- Job: one of two upright fingers that grip a drone's battery pack from its sides and pull it out of its bay. 240 a year.
- Datum: middle of the top of the carriage that moves it; y level, along the pull; z up. Gripping is across y.
- A 6 mm foot plate lies on the carriage, with M5 screws coming up at y = ±14.
- Two 6 mm dowel pins enter the pack at y = 33 and 59, z = 152.5.
- One finger also carries a servo's plate on its front edge, at y = 26, with M4 screws at z = 78 and 104.
- Loads at the pins: 57 N along y, 40 N across.
- Neighbouring packs are 30 mm apart, and the finger moves 11 mm in that gap. The ceiling is at z = 204.
- In the heated cabinet of an outdoor dock, where a wet drone drips on it.

The pins sit 46 mm behind the carriage's middle, so the finger is cranked: a foot, a slanted neck, then a straight shank 40 mm wide. That profile is cut from 10 mm 6061 plate by laser, with 1 mm left on the foot's edge, which is then milled square to the plate's faces: an edge that leans by 0.1 mm across its 10 mm would put the pins 1.5 mm out of line. With 11 mm of movement it takes up 21 of the 30 mm between packs.

The neck is narrowest, at about 25 mm. The 57 N pull, 135 mm above it, gives 7.7 N m / 1042 mm³ = 7 MPa. Stiffness across the grip matters more: 40 N on 147 mm of 40 x 10 section bends it by about 0.2 mm, small beside the pins' grip.

The pin holes are reamed to 5.97 mm for a press fit, and plugged while the finger is clear anodised against the drips. M5 threads in the foot's edge are 11.5 mm deep, and the M4 threads in the front edge 10 mm. Both fingers get the same holes, so one piece serves left and right.

The part in CadQuery (millimetres):

```python
"""Finger."""

import cadquery as cq

PACK = (60, 125, 55)
CARRIAGE = (46, 48, 28)
FINGER, FINGER_FOOT, FINGER_BACK, FINGER_TOE, FINGER_KNEE, FINGER_FOOT_SCREW, PACK_OVER_JAW = (10, 40, 168), 6, 46, 26, 50, 14, 125
GRIP_PIN = (6, 14)
GRIP_PIN_SPAN = 26
FINGER_SCREWS = (78, 104)
PITCH = {3: 0.5, 4: 0.7, 5: 0.8, 6: 1, 8: 1.25, 10: 1.5, 20: 2.5}


def drill(body, face, places, d, depth):
    """Holes into the face under each place."""
    return body.copyWorkplane(face).pushPoints(places).hole(d, depth)


def tap(body, face, places, size, depth):
    """Blind threads, drilled three pitches deeper."""
    body = drill(body, face, places, size, depth)
    return drill(body, face, places, round(size - PITCH[size] + 0.01, 1), depth + 3 * PITCH[size])


FINGER_FRONT = FINGER_BACK - FINGER[1] / 2
GRIP_PINS = [(FINGER_BACK + side * GRIP_PIN_SPAN / 2, PACK_OVER_JAW + PACK[2] / 2) for side in (-1, 1)]


def make_finger():
    """Its two pins enter holes in the pack and hold it level. It is cranked back, so that its carriage stays clear of an upright screw behind it. Here x is the brief's y, and y is the height over the carriage."""
    t, width, height = FINGER
    half = CARRIAGE[0] / 2
    outline = [
        (-half, FINGER_FOOT),
        (half, FINGER_FOOT),
        (FINGER_FRONT + width, FINGER_KNEE),
        (FINGER_FRONT + width, height),
        (FINGER_FRONT, height),
        (FINGER_FRONT, FINGER_KNEE),
        (half / 3, FINGER_TOE),
        (-half, FINGER_TOE),
    ]
    finger = (
        cq.Workplane("XY")
        .polyline(outline)
        .close()
        .extrude(t / 2, both=True)
        .edges("|Z and (not <Y)")
        .fillet(5)
    )
    top = cq.Workplane("XY", origin=(0, 0, t / 2))
    foot = cq.Workplane("XZ", origin=(0, FINGER_FOOT, 0))
    front = cq.Workplane("ZY", origin=(FINGER_FRONT, 0, 0))
    finger = drill(finger, top, GRIP_PINS, GRIP_PIN[0] - 0.03, t)
    finger = tap(finger, foot, [(x, 0) for x in (-FINGER_FOOT_SCREW, FINGER_FOOT_SCREW)], 5, 11.5)
    finger = tap(finger, front, [(0, y) for y in FINGER_SCREWS], 4, 10)
    return finger


result = make_finger()
```
